Design a closing cap for small bearing eyes on a robot's linkage. It keeps grease in and dust out, and it holds the outer bearing cups in place. Five go on each robot, 1,000 a year.

Heights are from the eye's outer face, positive outward:
- eye face at least 85 mm across; bore 55 mm; four M5 threads on a 67 mm circle;
- the outer cup's edge lies at −7, and the roller cage turns inside 52 mm diameter;
- a tab washer, 49 mm across, lies at about −3;
- above it a locknut, 45 mm across, and a pin that ends at +7;
- a pack of shims, about 0.5 mm, goes under the cap to suit each eye.

It takes an M6 grease nipple in the middle. Side force from the link is up to 1 kN. The cap will sit tight in old grease and paint, and it must come off without a lever.

The cap is a round lid with a long lip. I turn it from 6061-T6, which is quick to cut, and paint its outside. The lip, the flange's underside and the threads are masked: the lip has only 0.04 mm a side in the bore, and a coat of paint would fill that.

The lip is 54.9 mm across and reaches down to −7, so it bears on the cup's edge. Shims under the flange set how firmly. Inside, the lip is bored 52 mm, which clears the cage and the washer's tabs. Higher up, 48 mm is enough for the nut and leaves a stiffer wall.

The 82 mm flange is 7.5 mm thick and takes four M5 screws with sunk heads. A crown, 54 mm across, rises to 15 mm. Its top is 6 mm thick, which gives the nipple's M6 thread six turns and leaves 2 mm above the pin.

Two extra M5 threads run through the flange on the screw circle. Screws turned into them jack the cap off the eye.

The model, in CadQuery:

```python
"""Link cap."""

import cadquery as cq

PLAY = 0.04  # off the spigots
GAP = 4  # between two links at a pivot
N7 = (-0.039, -0.009)

# matched 32006 pair, back to back, overhung
OUTER, WIDTH, CUP, CAGE = 55, 17, 13, 52
SPACER_L = 13
APART = 4
EYE = 50
CAP_D, CAP_T = 82, 8
SCREW = 5
SCREW_CLEAR, SCREW_SINK = 5.5, 10
SCREW_CIRCLE = 67
SHIM_T = 0.5  # a pack of foils fits each cap to what it clamps; the flange's underside is drawn this far above the eye's face

LINK_CAP_H = 15
CAP_CROWN = 6
CAP_LEAD = 0.3

cup_seat = round(OUTER + sum(N7) / 2, 2)  # The middle of the seat's limits.
cup_inset = WIDTH - CUP  # A cup's thin face lies so far behind the back of its cone; the cage turns there.
pair_end = SPACER_L + 2 * WIDTH + APART
cap_reach = GAP + EYE - pair_end + cup_inset  # From an overhung eye's face down to the outer cup.

spigot_r = cup_seat / 2 - PLAY
flange_r = CAP_D / 2
crown_r = 54 / 2
cage_r = CAGE / 2
inner_r = 48 / 2

# A profile of (radius, z) revolved about Z; every outer corner has a lead-in.
profile = [
    (spigot_r - CAP_LEAD, -cap_reach),
    (spigot_r, -cap_reach + CAP_LEAD),
    (spigot_r, SHIM_T),
    (flange_r - CAP_LEAD, SHIM_T),
    (flange_r, SHIM_T + CAP_LEAD),
    (flange_r, CAP_T - CAP_LEAD),
    (flange_r - CAP_LEAD, CAP_T),
    (crown_r, CAP_T),
    (crown_r, LINK_CAP_H - CAP_LEAD),
    (crown_r - CAP_LEAD, LINK_CAP_H),
    (0, LINK_CAP_H),
    (0, LINK_CAP_H - CAP_CROWN),
    (inner_r, LINK_CAP_H - CAP_CROWN),
    (inner_r, 2 + CAP_LEAD),
    (inner_r + CAP_LEAD, 2),
    (cage_r, 2),
    (cage_r, -cap_reach + CAP_LEAD),
    (cage_r + CAP_LEAD, -cap_reach),
]

piece = cq.Workplane("XZ").polyline(profile).close().revolve(360, (0, 0), (0, 1))

piece = (
    piece.faces(">Z")
    .workplane(origin=(0, 0, 0))
    .hole(6)
)

# with two jacking threads
piece = (
    piece.faces(">Z")
    .workplane(offset=CAP_T - LINK_CAP_H, origin=(0, 0, 0))
    .polarArray(SCREW_CIRCLE / 2, 45, 360, 4)
    .cboreHole(SCREW_CLEAR, SCREW_SINK, SCREW)
    .polarArray(SCREW_CIRCLE / 2, 0, 360, 2)
    .hole(SCREW)
)

result = piece
```
